Design the plate that joins a robot's hanging pedestal to its frame, 30 a year. Measure from the plate's centre. Two steel roof members, 25 mm wide, lie on top along x, centred at y = ±102.5 mm. Three flat steel tubes, 100 x 20 mm outside with a 16 mm wide inside, meet the underside. They stand square to directions 60°, 180° and 300°, 67 mm out. Inside each tube a cable duct of 27 x 15 mm passes up through the plate, 67 mm out and 33 mm clockwise, held by an M4 screw 21 mm back toward the tube's middle. A cover on top takes four M4 screws at (±87, ±57). The pedestal pulls with about 100 N and tilts with 10 N m.

The plate has to span the 180 mm between the roof members and leave room for their welds. I make it 230 mm long, so that it reaches the members' outer faces, and 190 mm wide, which leaves 8 mm beyond the cover screws' centres.

It is laser cut from 5 mm S235, which welds to members and tubes alike. A 100 N load at mid-span gives 100 × 180/4 over 190 × 5²/6, or about 6 MPa on the full width, and the 10 N m tilt about doubles it. The slots take some of that width, but the stress stays low. Five millimetres also gives an M4 thread seven turns, so no nuts are needed.

The three duct slots are 27.5 x 15.5 mm, a quarter of a millimetre clear all round. They stay inside the tubes' 16 mm openings, so the tube walls land on solid plate. The threads are cut after welding, when heat can no longer move them.

The model, in CadQuery:

```python
"""Roof plate."""

import math
import cadquery as cq

ROOF_W, ROOF_T, ROOF_R = 190, 5, 3
ROOF_L = 230  # front to back, over the two roof members
CHAINS = (180, 300, 60)
PEDESTAL_AT = 67
DUCT_AT = (PEDESTAL_AT, -33)
DUCT_L = 27
DUCT_W = 15
DUCT_PLAY = 0.5
DUCT_SCREW_AT = 21
COVER_SCREW_AT = (87, 57)


def turned(point, degrees):
    c, s = math.cos(math.radians(degrees)), math.sin(math.radians(degrees))
    return (point[0] * c - point[1] * s, point[0] * s + point[1] * c)


def four_of(x, y):
    return [(i * x, j * y) for i in (-1, 1) for j in (-1, 1)]


def on_chains(*points):
    return [turned(p, a) for a in CHAINS for p in points]


DUCT_HOLES = on_chains((DUCT_AT[0], DUCT_AT[1] + DUCT_SCREW_AT))
COVER_HOLES = four_of(*COVER_SCREW_AT)


def duct_slot(degrees):
    return (
        cq.Workplane("XY")
        .center(*DUCT_AT)
        .slot2D(DUCT_L + DUCT_PLAY, DUCT_W + DUCT_PLAY, 90)
        .extrude(ROOF_T)
        .rotate((0, 0, 0), (0, 0, 1), degrees)
    )


plate = (
    cq.Workplane("XY")
    .box(ROOF_W, ROOF_L, ROOF_T, centered=(True, True, False))
    .edges("|Z")
    .fillet(ROOF_R)
)
for a in CHAINS:
    plate = plate.cut(duct_slot(a))
plate = (
    plate.faces(">Z")
    .workplane(origin=(0, 0, ROOF_T))
    .pushPoints(COVER_HOLES + DUCT_HOLES)
    .hole(4)  # M4
)

result = plate
```
